This link joins a spraying robot's shoulder to its elbow, and 200 are built a year. Both reducers bolt to one side of it, in one plane: taking the shoulder axis as origin, with x forward and z along the link, a 160 mm hub with twelve M10 screws on 132 mm is at z = 0 and a 130 mm hub with ten M10 screws on 100 mm at z = 700, each entering 4 mm. The same side holds a 40 mm stop post at (0, 150), sunk 45 mm and struck with 60 kN, a 28 mm post at (−37, 570), sunk 35 mm and struck with 32 kN, and M6 cable clips at x = −24, z = 280 and 450; round lids with six M5 screws on 181 and 150 mm circles close the far side over the screw heads. The drives peak at 1,950 N m at the shoulder and 1,000 N m at the elbow, and every kilogram loads the shoulder.

Low mass and a stiff, closed section lead to a hollow box. A sand core forms it in A356-T6, where milling from solid would waste most of a block and couldn't reach inside.

Near mid-length the box is 116 × 62 mm with 8 mm walls, about 63 cm³ of section modulus. Even a blow on the shoulder's post gives under 9,000/63 = 143 MPa.

Each end widens to a round hub. Under the reducer's screws 18 mm of metal is left, and a pocket open to the far side lets a straight tool reach the heads. The hubs are 78 mm deep from face to face.

Thin walls couldn't take the stop posts' blows, so a solid pillar runs from wall to wall under each. The clip threads have bosses of their own. The flanks lean in from a parting at mid-depth. All reducer and post seats open to one side, so one clamping keeps the two axes parallel.

CAD program (CadQuery, mm):

```python
"""Lower arm."""

from math import cos, radians, sin, tan
import cadquery as cq

ARM_L = 700  # axis 2 to axis 3
PITCH = {5: 0.8, 6: 1, 8: 1.25}
CLEAR = {10: 11}
LEAD_IN = 0.5  # chamfer on seats, spigots and shaft ends
STOCK = 3  # on the machined faces of castings
DRAFT, BLEND = 1.5, 4  # of castings: degrees, and the radius where a boss meets a wall
MARK_W, MARK_DEPTH, MARK_L = 2, 1, 6  # at an axis's zero, a blade gauge drops into a notch in one link's rim and one in the reducer's case, which is dowelled to the other link


def polar(r, angle):
    return r * cos(radians(angle)), r * sin(radians(angle))


def turned(outline, x=0, z=0):
    """The solid within an outline (r, y) about the line along y through x, z."""
    points = [(0, outline[0][1]), *outline, (0, outline[-1][1])]
    return cq.Workplane("XY", origin=(x, 0, z)).polyline(points).close().revolve(360, (0, 0, 0), (0, 1, 0))


def circle_of(z, pcd, count):
    """The points (x, z) of a bolt circle about an axis of the arm."""
    return [(x, z + up) for x, up in (polar(pcd / 2, 360 * k / count) for k in range(count))]


def drilled(points, y, d, depth, way=1):
    """Holes from y towards the back, or towards the front if way is -1."""
    return cq.Workplane("XZ", origin=(0, y, 0)).pushPoints(points).circle(d / 2).extrude(way * depth)


def tapped(points, y, d, depth, way=1):
    """A blind thread ends in a core hole three pitches deeper."""
    core = drilled(points, y, d - PITCH[d], depth + 3 * PITCH[d], way)
    return drilled(points, y, d, depth, way).union(core)


def seat(x, y, z, d, depth):
    r = d / 2
    return turned([(r, y - depth), (r, y - LEAD_IN), (r + LEAD_IN, y)], x, z)


CYCLO = {2: (160, 132, 12, 10), 3: (130, 100, 10, 10)}  # by axis: out, out_pcd, out_count, out_screw
CYCLO_PILOT = 4

CLIP_REACH = 24
CLIP_M = 6
LARGE_POST, SMALL_POST = (40, 45, 34), (28, 35, 27)  # d, sunk, boss: radius of the casting round it
POST_M = 8
POST_THREAD = 16
ARM_FACE = -87  # y of the lower arm's two flange faces
OUTPUT_Y = ARM_FACE - CYCLO_PILOT
SHOULDER_STOP_R = 150
POSTS = {2: LARGE_POST, 3: SMALL_POST}
ARM_MID, ARM_BACK, ARM_WALL, ARM_FLOOR = -126, -165, 8, -109  # y of the parting, of the lids' faces and of the screw heads
ARM_ROWS = [(30, 92, 34), (110, 80, 34), (250, 66, 33), (420, 58, 31), (590, 57, 31), (680, 72, 32)]  # z, half width, half depth
ARM_HUBS = {2: (0, 100, 82), 3: (ARM_L, 85, 66)}  # by axis: z, radius, radius of the pocket for the screws
ARM_CLIPS = [(-CLIP_REACH, z) for z in (280, 450)]
ELBOW_STOP_R, ELBOW_DOG = 135, -106  # the arm's upper post from axis 3: radius, and degrees from +x
ARM_POSTS = {2: (0, SHOULDER_STOP_R), 3: (polar(ELBOW_STOP_R, ELBOW_DOG)[0], ARM_L + polar(ELBOW_STOP_R, ELBOW_DOG)[1])}
LID_SCREWS = 6
ARM_VENTS = [(20, z) for z in (205, 540)]


def arm_section(z, half_x, half_y):
    """A box section with round corners, whose flanks lean in from the parting."""
    r, lean = 0.55 * half_y, half_y * tan(radians(2 * DRAFT))
    points = [(half_x, 0), (half_x - lean, half_y), (lean - half_x, half_y), (-half_x, 0), (lean - half_x, -half_y), (half_x - lean, -half_y)]
    outline = cq.Wire.makePolygon([cq.Vector(x, ARM_MID + y, z) for x, y in points], close=True)
    section = cq.Face.makeFromWires(outline)
    corners = [v for v in section.Vertices() if abs(v.Y - ARM_MID) > 1]
    return section.fillet2D(r, corners).outerWire()


def arm_loft(wall=0):
    sections = [arm_section(z, x - wall, y - wall) for z, x, y in ARM_ROWS]
    return cq.Workplane(obj=cq.Solid.makeLoft(sections))


def arm_casting():
    casting = arm_loft()
    back, front = ARM_BACK - STOCK, ARM_FACE + STOCK
    slope = tan(radians(DRAFT))
    for z, r, _ in ARM_HUBS.values():
        casting = casting.union(turned([(r + (back - ARM_MID) * slope, back), (r, ARM_MID), (r - (front - ARM_MID) * slope, front)], 0, z))
    for x, z in ARM_CLIPS:
        casting = casting.union(turned([(15, ARM_FACE - 22), (12, front)], x, z))
        # the edge where the boss meets the wall
        casting = casting.edges().filter(
            lambda e: abs(e.Center().x - x) < 15 and abs(e.Center().z - z) < 15 and e.BoundingBox().ymax < ARM_FACE
        ).fillet(BLEND)
    for n, (x, z) in ARM_POSTS.items():
        _, _, r = POSTS[n]
        casting = casting.union(turned([(r - 1, ARM_MID - 28), (r, ARM_MID), (r - 1.2, front)], x, z))
    return casting


def arm_core(print_length=1):
    core = arm_loft(ARM_WALL)
    top = ARM_FLOOR - STOCK
    for z, r, _ in ARM_HUBS.values():  # the flanges stay whole
        core = core.cut(turned([(r - 8, top), (r + 10, top + 20)], 0, z))
    for x, z in ARM_CLIPS:
        core = core.cut(turned([(11, ARM_FACE - 22), (16, ARM_FACE)], x, z))
    for n, point in ARM_POSTS.items():  # a pillar from wall to wall under each post
        _, _, boss = POSTS[n]
        core = core.cut(drilled([point], ARM_FACE, 2 * boss - 6, ARM_FACE - ARM_BACK))
    for z, _, pocket in ARM_HUBS.values():
        core = core.union(turned([(pocket, ARM_BACK - STOCK - print_length), (pocket, top - 5), (pocket - 4.5, top - 0.5)], 0, z))
    return core


arm = arm_casting().cut(arm_core())

# the machined front and back faces
arm = arm.intersect(cq.Workplane("XZ", origin=(0, ARM_FACE, ARM_L / 2)).rect(1600, 1600).extrude(ARM_FACE - ARM_BACK))

# vents and harness clips
arm = arm.cut(drilled(ARM_VENTS, ARM_MID + 36, 8, 72))
arm = arm.cut(tapped(ARM_CLIPS, ARM_FACE, CLIP_M, 12))

for n, (z, r, pocket) in ARM_HUBS.items():
    out, out_pcd, out_count, out_screw = CYCLO[n]
    post_d, sunk, _ = POSTS[n]
    post_x, post_z = ARM_POSTS[n]
    # pilot and screws of the reducer, and the face for the screw heads
    arm = arm.cut(seat(0, ARM_FACE, z, out, CYCLO_PILOT))
    arm = arm.cut(drilled(circle_of(z, out_pcd, out_count), OUTPUT_Y, CLEAR[out_screw], OUTPUT_Y - ARM_FLOOR))
    arm = arm.cut(drilled([(0, z)], ARM_FLOOR - STOCK - 1, 2 * pocket - 10, STOCK + 1, way=-1))
    # lid screws
    arm = arm.cut(tapped(circle_of(z, r + pocket - 1, LID_SCREWS), ARM_BACK, 5, 10, way=-1))
    # seat and screw of the stop post
    arm = arm.cut(seat(post_x, ARM_FACE, post_z, post_d, sunk))
    arm = arm.cut(tapped([(post_x, post_z)], ARM_FACE - sunk, POST_M, POST_THREAD))

# zero notches across the rims
marks = [(r - 2, z) for z, r, _ in ARM_HUBS.values()]
arm = arm.cut(cq.Workplane("XZ", origin=(0, ARM_FACE, 0)).pushPoints(marks).slot2D(2 * MARK_L + MARK_W, MARK_W).extrude(MARK_DEPTH))

result = arm
```
